- Joins an oven's gas tube to its burner nozzle and fixes the nozzle in line with the burner's air tube.
- Datum: the front face of an upright steel plate, 1.5 mm thick, with a 10.2 mm hole on the gas axis.
- In front: a nozzle with an M6 × 0.75 tail 8 mm long, measuring 7 mm from shoulder to tip. The air tube's mouth is 21 mm ahead of the datum, and the tip must stop 4 to 5 mm short of it.
- Behind: an 8 mm aluminium tube with an olive and an M12 × 1 compression nut. The tube enters 8 mm and seals on a 24° cone.
- Propane at 2.74 kPa, through a way at least 4 mm across.
- Hot burner chamber; spanners on both joints.
- 12,000 a year.

Three threads and a sealing cone on one axis make this a turned part. Free-cutting brass suits it: it seals well, does not rust and needs no coating. It is cut from 17 mm hexagon bar in two set-ups.

The hexagon, 6 mm thick, bears on the back of the plate with 3.4 mm all round the hole and takes the spanner. An M10 × 1 nose passes through, and a lock washer and thin nut clamp it. The nose is 11 mm long, so the nozzle's shoulder lies 9.5 mm ahead of the plate and its tip ends 4.5 mm from the air tube.

The nose is tapped 10 mm deep for the 8 mm tail. Behind, an M12 × 1 stud holds the 8.1 mm socket and the cone. The bore between them is 5.25 mm, above the 4 mm asked for.

The part in FreeCAD (millimetres):

```python
"""Nozzle holder. z = 0 is the hexagon's face on the back of the plate, 1.5 mm behind the datum; z points back, towards the tube."""

from math import cos, radians, sin, tan

import FreeCAD as App
import Part
from FreeCAD import Vector

HOLDER_AF = 17
HOLDER_HEX = 6
HOLDER_NOSE = 11
NOZZLE_M = 6
NOZZLE_PITCH = 0.75
NOZZLE_TAP = 10
PORT_L = 10
SOCKET = 8
MAIN_D = 8
CONE_D = 9.5  # 24 degree seat of DIN 2353 LL 8
CONE_L = (CONE_D - MAIN_D - 0.1) / 2 / tan(radians(12))


def turned(profile):
    """A round piece from its half section, (radius, z)."""
    points = [Vector(r, 0, z) for r, z in profile]
    face = Part.Face(Part.makePolygon(points + points[:1]))
    return face.revolve(Vector(0, 0, 0), Vector(0, 0, 1), 360)


def stud(d, pitch, z0, z1):
    """Half section of a male thread from its shoulder at z0, with relief and chamfer."""
    way, root = (1 if z1 > z0 else -1), d / 2 - 0.7 * pitch
    relief = z0 + way * max(2 * pitch, 1.5)
    return [(root, z0), (root, relief), (d / 2, relief), (d / 2, z1 - way * 0.7 * pitch), (root, z1)]


HOLDER_FRONT, HOLDER_REAR = stud(10, 1, 0, -HOLDER_NOSE), stud(MAIN_D + 4, 1, HOLDER_HEX, HOLDER_HEX + PORT_L)

end = HOLDER_HEX + PORT_L
corner_r = HOLDER_AF / 2 / cos(radians(30))
corners = [Vector(corner_r * cos(radians(a)), corner_r * sin(radians(a)), 0) for a in range(0, 360, 60)]
hexagon = Part.Face(Part.makePolygon(corners + corners[:1])).extrude(Vector(0, 0, HOLDER_HEX))
holder = hexagon.fuse(turned([(0, -HOLDER_NOSE), *HOLDER_FRONT[::-1], *HOLDER_REAR, (0, end)]))

nozzle_r = NOZZLE_M / 2
bore_r = (NOZZLE_M - NOZZLE_PITCH) / 2
socket_r = MAIN_D / 2 + 0.05
bore = turned([
    (0, -HOLDER_NOSE),
    (nozzle_r, -HOLDER_NOSE),
    (nozzle_r, NOZZLE_TAP - HOLDER_NOSE),
    (bore_r, NOZZLE_TAP - HOLDER_NOSE),
    (bore_r, end - SOCKET),
    (socket_r, end - SOCKET),
    (socket_r, end - CONE_L),
    (CONE_D / 2, end),
    (0, end),
])
holder = holder.cut(bore)

result = holder
Part.show(result)
```
